Two level slides of a hand-guided die bonder each need a light, steady drag, so that the tool does not drift when the hand lets go. The part is held by one M3 screw on a flat edge of the moving stage, which ends 3.5 mm below the screw on one slide and 5 mm on the other; the edge that it rubs on lies 1 mm deeper than this seat, between 15 and 20.5 mm below the screw, is of anodised aluminium, and travels 15.9 mm sideways past it. It should press with 0.3 to 1 N, without grease and indoors; at two in each machine, 200 are needed a year.

A flat spring does this without a separate pad or coil. Phosphor bronze is springy and runs dry on anodised aluminium; the leaf is laser-cut from 0.4 mm sheet and bent once.

The bend lies 8 mm from the screw, past the end of either seat. From there an 11 mm leg leans in by 6.2 degrees and ends 18.9 mm from the screw, within the rubbing edge on both slides. Free, its tip stands 11 x sin 6.2° = 1.19 mm deep, so the edge at 1 mm pushes it back by 0.19 mm. With 7 mm of width and 16.2 mm from screw head to tip, that gives 3 x 110000 x 0.037 x 0.19 / 16.2³ = about 0.5 N.

One degree more of bend adds another 0.19 mm and doubles the force, so the angle has to be checked. The leaf lies across the travel, and drags alike both ways.

The part in CadQuery (millimetres):

```python
"""Drag leaf."""

import math
import cadquery as cq

CLEAR = {2: 2.4, 3: 3.4, 4: 4.5, 5: 5.5}  # clearance holes
LEAF_LEGS, LEAF_BEND, LEAF_R = (-4, 8, 11), 6.2, 2  # heel and knee from the screws, and the bent leg
DRAG_LEAF = {"thickness": 0.4, "width": 7, "screws": (0,)}


def polar(radius, degrees):
    return radius * math.cos(math.radians(degrees)), radius * math.sin(math.radians(degrees))


def make_leaf(thickness, width, screws):
    """Screwed down at the origin, with x pointing down from the screw and z out of the seat; its bent end rubs on the edge below the seat."""
    heel, knee, leg = LEAF_LEGS
    top_knee = knee + thickness * math.tan(math.radians(LEAF_BEND / 2))
    leaf = (
        cq.Workplane("XZ")
        .moveTo(heel, 0)
        .lineTo(knee, 0)
        .line(*polar(leg, -LEAF_BEND))
        .line(*polar(thickness, 90 - LEAF_BEND))
        .lineTo(top_knee, thickness)
        .lineTo(heel, thickness)
        .close()
        .extrude(width / 2, both=True)
        .edges(cq.selectors.NearestToPointSelector((knee, 0, 0)))
        .fillet(LEAF_R)
        .edges(cq.selectors.NearestToPointSelector((top_knee, 0, thickness)))
        .fillet(LEAF_R + thickness)
    )
    holes = (
        cq.Workplane("XY")
        .pushPoints([(0, y) for y in screws])
        .circle(CLEAR[3] / 2)
        .extrude(thickness)
    )
    return leaf.cut(holes)


result = make_leaf(**DRAG_LEAF)
```
